This is the body of a pipe robot's track: it houses the gearmotor and joins the track's other parts. Six a year.

Distances run back from its front face; heights and sides from the motor axis.
- Front: a 70 x 62 mm flange with a 46 x 1.5 mm O-ring in its face, four M5 screws at ±29.5 high and ±26 sideways, two 4 mm dowels at ±29.5 high.
- Gearmotor: 42 mm across at most, 157 long, entering from the front.
- Side plates: 62 mm apart, M5 screws at 107 (±26 high) and 226 (±24 high).
- Belt rails: seats at ±35 high, M3 screws at 75 and 200, ±17.25 sideways.
- Idler: 40 mm radius, axis at 279, moving forward to 268.
- Motor socket: at 187, 15 mm tall, facing the outer plate, M3 screws 28 apart. A hand must reach it, and 280 mm of 3.5 mm cable coils above it.
- Cable elbow: in the outer plate at 119, level with the motor axis; its stud, with a nut 13 mm across flats, reaches 4 mm into the block. The coiled cable runs from it to the socket.

It carries 680 N from the belt, sheds the motor's heat, and keeps out dust.

Five faces of this block locate other parts, and the inside must be sealed. I mill it from solid 6061, which also carries the motor's heat to the outside, and anodise it.

The block is 233 x 70 x 62 mm. A 44 mm bore, 165 mm deep, takes the gearmotor and leaves walls of 9 mm at the sides. Its end breaks into an oblong room, 100 x 50 mm and 39 mm deep, open toward the outer side plate. The motor's wires come out there, the socket stands on the floor, and the cable coils round the walls. Fingers can reach the plug from above.

The side plate serves as the lid. A groove 2.1 mm wide and 1.15 mm deep runs round the room for a 1.5 mm O-ring cord.

A scallop of 41.5 mm radius in the rear end clears the idler by 1.5 mm at its foremost position. All threads are blind, so none opens a path for dust.

The model, in CadQuery:

```python
"""Track core. The sealed housing of motor, reducer and encoder; its wire room takes the motor's socket and the elbow's service loop.

The origin lies on the motor axis, 140 mm ahead of the front face; x points forward, y up, and z to the outer side plate."""

from math import radians, tan
import cadquery as cq

PITCH = {3: 0.5, 4: 0.7, 5: 0.8, 6: 1, 8: 1.25, 10: 1.5}
LEAD_IN = 0.5


def mirrored(*points):
    """The points and their images across x = 0."""
    return [(side * x, y) for x, y in points for side in (-1, 1)]


def paired(*points):
    """The points and their images across y = 0."""
    return [(x, side * y) for x, y in points for side in (-1, 1)]


def grid_of(across, along, centre=(0, 0)):
    return [(centre[0] + x, centre[1] + y) for x, y in paired(*mirrored((across / 2, along / 2)))]


BELT_PITCH = 9.525
BELT_TEETH = 116
SPROCKET_TEETH = 28
SPAN = (BELT_TEETH - SPROCKET_TEETH) / 2 * BELT_PITCH
BELT_W = 60
TOOTH_R = 40
RIB_W = 8
RIB_PLAY = 0.5
CORE_HALF_W, CORE_HALF_H, CORE_END = 31, 35, -373
CORE_SCREWS = paired((-247, 26), (-366, 24))
WIRE_ROOM_X, WIRE_ROOM_SPAN, WIRE_ROOM_W, WIRE_ROOM_FLOOR, ELBOW_RING = -300, 50, 50, -8, 53  # oblong, under the outer side plate
MOTOR_PLUG_X = -327
MOTOR_SOCKET_EARS = paired((0, 14))
CASE_REAR = -132
FLANGE_T = 8
CORE_FRONT = CASE_REAR - FLANGE_T
MOTOR_BORE = 44
MOTOR_BORE_DEPTH = 165
TIE_SCREWS = grid_of(52, 59)
CASE_DOWELS = paired((0, 29.5))
DOWEL_D = 4
RING_GROOVE_W = 2.1
RING_GROOVE_DEPTH = 1.15
RAIL_SCREW_X = (-90, -215, -340)
RAIL_W = (BELT_W - RIB_W) / 2 - RIB_PLAY
RAIL_MIDDLES = [s * (BELT_W - RAIL_W) / 2 for s in (-1, 1)]
IDLER_TRAVEL = 11


def shifted(points, by):
    return [(x + by[0], y + by[1]) for x, y in points]


def turned(*profile):
    """A hole's solid, turned from its (radius, height) profile."""
    return cq.Workplane("XZ").polyline(profile).close().revolve(360, (0, 0, 0), (0, 1, 0)).val()


def sunk(body, plane, points, hole):
    """The body with the hole sunk at each point of the plane."""
    return body.copyWorkplane(cq.Workplane(plane)).pushPoints(points).cutEach(lambda loc: hole.moved(loc), True)


def drilled(d, depth):
    """A blind hole that ends in the drill's point."""
    point = d / 2 / tan(radians(59))
    return turned((0, 0), (d / 2, 0), (d / 2, -depth), (0, -depth - point))


def tapped(size, depth):
    """A blind thread, drilled three pitches deeper."""
    r = round(size - PITCH[size], 1) / 2
    drill_depth = depth + 3 * PITCH[size]
    point = r / tan(radians(59))
    return turned(
        (0, 0), (size / 2, 0), (size / 2, -depth), (r, -depth), (r, -drill_depth), (0, -drill_depth - point)
    )


IDLER_ROOM_X, IDLER_ROOM_D = IDLER_TRAVEL - SPAN, 2 * TOOTH_R + 3
MOTOR_SOCKET_SCREWS = shifted(MOTOR_SOCKET_EARS, (MOTOR_PLUG_X, 0))

core = (
    cq.Workplane("XY")
    .box(CORE_FRONT - CORE_END, 2 * CORE_HALF_H, 2 * CORE_HALF_W)
    .translate(((CORE_FRONT + CORE_END) / 2, 0, 0))
    .faces(">X")
    .workplane()
    .hole(MOTOR_BORE, MOTOR_BORE_DEPTH)
    .faces(">X")
    .edges("%CIRCLE")
    .chamfer(LEAD_IN)
)

# Places on the front face are (across, up).
front = cq.Plane((CORE_FRONT, 0, 0), (0, 0, -1), (1, 0, 0))
core = sunk(core, front, TIE_SCREWS, tapped(5, 12))
core = sunk(core, front, CASE_DOWELS, drilled(DOWEL_D + 0.1, 8))

rail_screws = [(x, z) for z in RAIL_MIDDLES for x in RAIL_SCREW_X[1:]]
for side in (1, -1):
    core = sunk(core, cq.Plane((0, 0, side * CORE_HALF_W), (1, 0, 0), (0, 0, side)), CORE_SCREWS, tapped(5, 10))
    core = sunk(core, cq.Plane((0, side * CORE_HALF_H, 0), (1, 0, 0), (0, side, 0)), rail_screws, tapped(3, 8))

# Wire room, with its rim chamfered
lid = cq.Plane((WIRE_ROOM_X, 0, CORE_HALF_W), (1, 0, 0), (0, 0, 1))
core = core.cut(
    cq.Workplane(lid).slot2D(WIRE_ROOM_SPAN + WIRE_ROOM_W, WIRE_ROOM_W).extrude(WIRE_ROOM_FLOOR - CORE_HALF_W)
)
rim_x, rim_y = (WIRE_ROOM_SPAN + WIRE_ROOM_W) / 2 + 0.4, WIRE_ROOM_W / 2 + 0.4
core = core.edges(
    cq.selectors.BoxSelector(
        (WIRE_ROOM_X - rim_x, -rim_y, CORE_HALF_W - 0.1),
        (WIRE_ROOM_X + rim_x, rim_y, CORE_HALF_W + 0.1),
        boundingbox=True,
    )
).chamfer(LEAD_IN)

# Ring groove around the wire room
groove_w = ELBOW_RING + 2 * RING_GROOVE_W
core = core.cut(
    cq.Workplane(lid)
    .slot2D(WIRE_ROOM_SPAN + groove_w, groove_w)
    .slot2D(WIRE_ROOM_SPAN + ELBOW_RING, ELBOW_RING)
    .extrude(-RING_GROOVE_DEPTH)
)

core = sunk(core, cq.Plane((0, 0, WIRE_ROOM_FLOOR), (1, 0, 0), (0, 0, 1)), MOTOR_SOCKET_SCREWS, tapped(3, 7))

# Room for the idler
core = core.cut(
    cq.Workplane("XY", origin=(IDLER_ROOM_X, 0, 0)).circle(IDLER_ROOM_D / 2).extrude(CORE_HALF_W, both=True)
)

result = core
```
